Quick-change foot under a camera bar of 4 kg. Datum: centre of the bracket's top face (mm).
- Bracket below: 92 × 86. M5 screws rise through it at (±31.5, ±36.5), ending 9.5 above its face.
- Its pin holes, 5 across, are at (0, −30) and (0, 24). The bar must go on one way only and return to the same place.
- The bar's beam lies on top, with the same pin holes. M5 screws come down at (±31, −22) and (±31, 10), reaching 9.5 below its underside.
- The bar's cover hangs 5 below the beam and must clear the bracket by at least 4.
- An electrical plug at (28, 24): body 9 across; flange 17 × 12 × 1.8, offset −2.5 in x, held under the beam. It must float 0.3 sideways, in x and y.
- Shock 2.5 g; dust. 100 a year.

The shoe stays on the bar and must find the same seat each time. I mill it from 6061 aluminium, 76 × 86 × 10 mm. The thickness gives both sets of screws 9.5 mm of thread and keeps the cover 5 mm off the bracket.

Underneath, the middle is cut back 3.5 mm, so the shoe stands on two rails, each 16 mm wide. Grit in the middle can't make it rock, and the rails lie under the screws, so tightening doesn't bend it.

Two dowels of 5 mm are pressed into holes reamed 0.02 mm small. They pass right through and locate beam and bracket on the same pins. Their unequal distances, 30 and 24 mm, stop the bar from going on backwards.

The plug's hole is 9.6 mm. A pocket in the top face, 2 mm deep and 0.3 mm larger than the flange all round, lets the plug shift to meet its socket. The beam closes the pocket.

The model, in CadQuery:

```python
"""Bar shoe."""

import cadquery as cq

bracket_plate = (92, 86, 12)
bar_screws = [(x, y) for x in (-31.5, 31.5) for y in (-36.5, 36.5)]
bar_pin_y, rear_pin_y = 30, 24  # unequal, so that the bar goes on one way only
bar_plug = (28, 24)
plug_flange = (17, 12, 1.8)
plug_offset = -2.5
plug_pocket = 2
plug_float = 0.3
shoe_l, shoe_t, rail_w, rail_h = 76, 10, 16, 3.5
beam_screws = [(x, y) for x in (-31, 31) for y in (-22, 10)]
tight = 0.02  # the hole of a pressed dowel is reamed so much under size


def connector_flange(z, play=0, at=(0, 0)):
    """The one-sided flange that clocks each half of the bar's connector, or with play its pocket."""
    return (
        cq.Workplane("XY", origin=(0, 0, z))
        .center(at[0] + plug_offset, at[1])
        .slot2D(plug_flange[0] + 2 * play, plug_flange[1] + 2 * play)
    )


bar_pins = [(0, -bar_pin_y), (0, rear_pin_y)]


def make_bar_shoe():
    channel = cq.Workplane("XY").box(
        shoe_l - 2 * rail_w, bracket_plate[1], rail_h, centered=(True, True, False)
    )
    return (
        cq.Workplane("XY")
        .box(shoe_l, bracket_plate[1], shoe_t, centered=(True, True, False))
        .edges("|Z")
        .fillet(2)
        .cut(channel)
        .faces(">Z")
        .workplane(origin=(0, 0, shoe_t))
        .pushPoints(bar_screws + beam_screws)
        .hole(5)
        .pushPoints(bar_pins)
        .hole(5 - tight)
        .pushPoints([bar_plug])
        .hole(9 + 2 * plug_float)
        .cut(connector_flange(shoe_t, plug_float, bar_plug).extrude(-plug_pocket))  # the plug floats here, under the beam
    )


result = make_bar_shoe()
```
